- Small gear of a servo's first compound gear; it drives the second stage.
- Datum: the bush face that it runs on, z 0. The next gear on the pin starts at z 3.5.
- Runs greased on a fixed, hardened 2 mm pin, at about 2,900 rpm.
- Must turn as one with a nylon wheel that lies at z 0 to 1.3 and brings in 37 mN m at stall.
- Drives a brass wheel: 50 teeth, module 0.3, 20°, profile shift −0.4, at z 1.7 to 3.1. The axes are 9.3 mm apart; the ratio is 50:12.
- Yearly need: 50,000.

Twelve teeth of module 0.3 follow from the ratio. A shift of +0.4 balances the wheel's −0.4 and strengthens the roots.

At stall the teeth carry 0.037/0.0018 ≈ 20.6 N. Over the wheel's 1.4 mm face that is 20.6/(1.4 × 0.3 × 0.3) ≈ 163 MPa. Free-cutting brass takes this and runs well on a hardened pin. Between the 2.03 mm bore and the tooth roots 0.5 mm of metal remains.

The piece is turned from bar, reamed, and hobbed along its whole 3.5 mm, so the hob runs out freely at both ends. Over the lower 1.3 mm the teeth are turned down from 4.4 to 3.9 mm. That end presses into a toothed hole in the nylon wheel, and the step sets how far it goes. The teeth lock the two together, where a smooth press fit in nylon would loosen.

CAD program (build123d, mm):

```python
"""First pinion. Here z = 0 is the step above the turned-down teeth, 1.3 mm above the bush face that is the brief's datum."""

from collections import namedtuple
from math import acos, cos, pi, radians, sin, tan
from build123d import *

output_x = -10
output_centres = 11.15
middle_x = output_x + output_centres
Gear = namedtuple("Gear", "module teeth shift z face coat swell", defaults=[0, 0])
pressure_angle, backlash, tip_cut = 20, 0.02, 0.04  # each finished tooth is thinned by backlash, and each gear topped by tip_cut
nylon_swell = 0.03  # more backlash for the nylon wheel, which grows in damp air
first_wheel = Gear(0.3, 52, -0.5, 23.6, 1.3, swell=nylon_swell)
first_pinion = Gear(0.3, 12, 0.4, 24.9, 2.2)
first_seat_d = 3.9
bush_l = 1.9
bush_z = first_wheel.z - bush_l
Pin = namedtuple("Pin", "x d z length")
middle_pin = Pin(middle_x, 2, bush_z, 14.5)
pin_play = 0.03


def at_angle(r, angle):
    return r * cos(angle), r * sin(angle)


def tip_d(gear):
    return gear.module * (gear.teeth + 2 + 2 * gear.shift) - tip_cut


def root_d(gear):
    return gear.module * (gear.teeth - 2.5 + 2 * gear.shift)


def thinning(gear):
    """How much thinner a tooth is cut: its backlash, room to swell, and what the coat adds to its two flanks."""
    return round(backlash + gear.swell + gear.coat / cos(radians(pressure_angle)), 3)


def tooth_outline(gear, z=0, outside=None, inside=None):
    """Involute teeth between two diameters, a tooth on +X."""
    alpha, thin = radians(pressure_angle), thinning(gear)
    base = gear.module * gear.teeth / 2 * cos(alpha)
    tip, root = (outside or tip_d(gear)) / 2, (inside or root_d(gear)) / 2
    foot = max(base, root)

    def half_tooth(r):
        roll = acos(min(base / r, 1))
        return (pi / 2 + 2 * gear.shift * tan(alpha) - thin / gear.module) / gear.teeth + tan(alpha) - alpha - tan(roll) + roll

    radii = [root if base - root < 0.1 else foot] + [foot + (tip - foot) * k for k in (0.3, 0.65, 1)]
    edges = []
    for k in range(gear.teeth):
        mid, step = 2 * pi * k / gear.teeth, 2 * pi / gear.teeth
        rise, fall = ([at_angle(r, mid + side * half_tooth(r)) for r in radii] for side in (-1, 1))
        gap = [at_angle(root, mid + a) for a in (half_tooth(root), step / 2, step - half_tooth(root))]
        edges += [Edge.make_spline([Vector(p) for p in flank]) for flank in (rise, fall[::-1])]
        edges += [Edge.make_three_point_arc(rise[-1], at_angle(tip, mid), fall[-1]), Edge.make_three_point_arc(*gap)]
        if radii[0] > root:
            edges += [Edge.make_line(at_angle(root, mid - half_tooth(root)), rise[0]), Edge.make_line(fall[0], gap[0])]
    return Sketch([Face(Wire(edges)).translate((0, 0, z))])


first_seat_l = first_wheel.z - first_pinion.z
gear = first_pinion
pin = middle_pin
seat_d = first_seat_d
seat_l = first_seat_l

with BuildPart() as pinion:
    extrude(tooth_outline(gear), amount=gear.face)
    extrude(tooth_outline(gear, 0 if seat_l < 0 else gear.face, seat_d), amount=seat_l)
    Cylinder((pin.d + pin_play) / 2, 4 * gear.face, mode=Mode.SUBTRACT)

result = pinion.part
```
